A drone's camera pod is open on its left side; this part closes it and carries the left pivot. Datum: tilt axis and pod middle, camera level, x left, y aft, z up.

The opening is round behind, radius 9.2 mm, and flat in front at y = -7.9, with corners of 5.9 mm radius. Ribs inside end at x = 6.35. The pod's back wall is missing from 88° below to 42° above the rearward horizontal; a ribbon needs x = -6.45 to 2.65 of that left open.

Two shoulder screws (1.7 mm tapping thread, 4.5 long) seat here: the pivot at x = 10.9 on the axis, and a link pin at x = 7.4, y = 5.1, z = 4.0, loaded with 2.8 N.

A spring coil with a 4.7 mm bore surrounds the pivot. Its leg presses down at x = 7.7, y = -6, z = -2.65. A fixed post at x = 6 to 7, with its top at y = 9.0, z = -8.4, must stop the pod 5° above level. 200,000 yearly.

Five jobs meet on one side of the pod, and all their features can point along x. That suits a plain two-plate mould, here in ABS, which glues well to the pod.

A 1.05 mm plate drops into the opening and rests on the ribs. From its edge a curved wall runs inward to x = 2.65, which closes the back and leaves the ribbon its 9.1 mm slot.

The pivot boss is 4.2 mm across at its end, so the coil goes round it freely. The link pin's boss points inward, which leaves the outer face flat for the link. Both have 1.35 mm pilot holes that run right through, 4.55 mm long at the pivot and 4.5 mm at the link pin, so the 4.5 mm thread doesn't stick out inside.

A 1.5 mm peg, 1.8 mm high, stands just under the spring's leg and takes its push. Behind and below, a lug reaches out to a radius of 12.3 mm, at 38° under the horizontal. It meets the post after 5° of upward tilt.

The model, in FreeCAD:

```python
"""Pod cover."""

import math
import FreeCAD as App
import Part
from FreeCAD import Vector

PLAY = 0.1
BOSS_D = 3.6
PILOT_D = 1.35
RIBBON_X, RIBBON_W = -1.9, 8.5  # 16 ways at 0.5 mm
RIBBON_SLOT = RIBBON_W + 0.6
POD_X, POD_R, POD_FRONT, POD_CORNER_R, POD_WALL = 10.6, 10.3, -9, 7, 1.05
SHOULDER_THREAD_L = 4.5
PIVOT_X = 10.9
PIVOT_BOSS_D = 4.2
COVER_X, CRANK_R, CRANK_ANGLE, STOP_R, STOP_ANGLE = 7.4, 6.5, 38, 12.3, -38
SPRING_WIRE = 0.3
SPRING_R = 2.5
SPRING_PEG_Y = -6
SPRING_PEG_D = 1.5


def tan(degrees):
    return math.tan(math.radians(degrees))


def polar(radius, degrees):
    return radius * math.cos(math.radians(degrees)), radius * math.sin(math.radians(degrees))


def turned(points):
    """A solid of revolution about x through (r, x) points."""
    profile = [Vector(x, 0, -r) for r, x in points]
    return Part.Face(Part.makePolygon(profile + profile[:1])).revolve(Vector(0, 0, 0), Vector(1, 0, 0), 360)


def across(points, x0, x1):
    """A side profile of (y, z) points, drawn from x0 to x1."""
    profile = [Vector(x0, y, z) for y, z in points]
    return Part.Face(Part.makePolygon(profile + profile[:1])).extrude(Vector(x1 - x0, 0, 0))


def pod_outline(x, inset):
    """The pod's side view at x: round at the back, square with rounded corners in front."""
    radius, front, corner = POD_R - inset, POD_FRONT + inset, POD_CORNER_R - inset
    y, z = front + corner, radius - corner  # centre of the upper corner
    d = corner * math.sqrt(0.5)
    edges = [
        Part.LineSegment(Vector(x, 0, radius), Vector(x, y, radius)),
        Part.Arc(Vector(x, y, radius), Vector(x, y - d, z + d), Vector(x, front, z)),
        Part.LineSegment(Vector(x, front, z), Vector(x, front, -z)),
        Part.Arc(Vector(x, front, -z), Vector(x, y - d, -z - d), Vector(x, y, -radius)),
        Part.LineSegment(Vector(x, y, -radius), Vector(x, 0, -radius)),
        Part.Arc(Vector(x, 0, -radius), Vector(x, radius, 0), Vector(x, 0, radius)),
    ]
    return Part.Face(Part.Wire([edge.toShape() for edge in edges]))


def on_x(y, z, diameter, x0, x1, tip):
    """A pin along x, with a lead-in at x1."""
    radius, way = diameter / 2, math.copysign(tip, x1 - x0)
    pin = turned([(0, x0), (radius, x0), (radius, x1 - way), (radius - tip, x1), (0, x1)])
    return pin.translated(Vector(0, y, z))


def pod_window(x0, x1, shrink):
    """The sector at the pod's back through which ribbon and link leave."""
    return across([(0, 0), *(polar(20, angle) for angle in (-88 + shrink, -25, 42 - shrink))], x0, x1)


def pin_pilot(y, z, x, way):
    """The pilot hole of a shoulder screw that seats at x and points that way along x, with its lead-in."""
    end = x + way * (SHOULDER_THREAD_L + 0.1)
    pilot = turned([(0, x), (PILOT_D / 2 + 0.25, x), (PILOT_D / 2, x + way * 0.25), (PILOT_D / 2, end), (0, end)])
    return pilot.translated(Vector(0, y, z))


def pin_boss(y, z, diameter, x0, x1):
    """A drafted boss along x, with that diameter at its end x1."""
    height = abs(x1 - x0)
    return Part.makeCone(diameter / 2, diameter / 2 + height * tan(0.6), height, Vector(x1, y, z), Vector(x0 - x1, 0, 0))


def make_pod_cover():
    """Closes the pod's left side and its back, with the left pivot's boss, the link's boss, the spring's peg and the lug of the upper stop."""
    face, edge, pin = COVER_X - POD_WALL, RIBBON_X + RIBBON_SLOT / 2, polar(CRANK_R, CRANK_ANGLE)
    side = pod_outline(face, POD_WALL + PLAY).extrude(Vector(POD_WALL, 0, 0))
    back = turned([(POD_R - 2, COVER_X), (POD_R, COVER_X), (POD_R - 0.05, edge), (POD_R - POD_WALL - 0.05, edge), (POD_R - POD_WALL - 0.1, face), (POD_R - 2, face)])
    back = back.common(pod_window(-POD_X, POD_X, 1))
    lug = across([polar(POD_R - 0.6, STOP_ANGLE), polar(STOP_R, STOP_ANGLE), polar(STOP_R, STOP_ANGLE + 4), polar(POD_R - 0.6, STOP_ANGLE + 26)], face - POD_WALL, COVER_X)
    bosses = [pin_boss(0, 0, PIVOT_BOSS_D, face, PIVOT_X), pin_boss(*pin, BOSS_D, COVER_X, COVER_X - SHOULDER_THREAD_L)]
    spring_peg = on_x(SPRING_PEG_Y, -SPRING_R - (SPRING_WIRE + SPRING_PEG_D) / 2, SPRING_PEG_D, face, COVER_X + 1.8, 0.2)
    cover = side.multiFuse([back, lug, *bosses, spring_peg]).removeSplitter()
    for pilot in (pin_pilot(0, 0, PIVOT_X, -1), pin_pilot(*pin, COVER_X, -1)):
        cover = cover.cut(pilot)
    return cover.removeSplitter()


result = make_pod_cover()
Part.show(result)
```
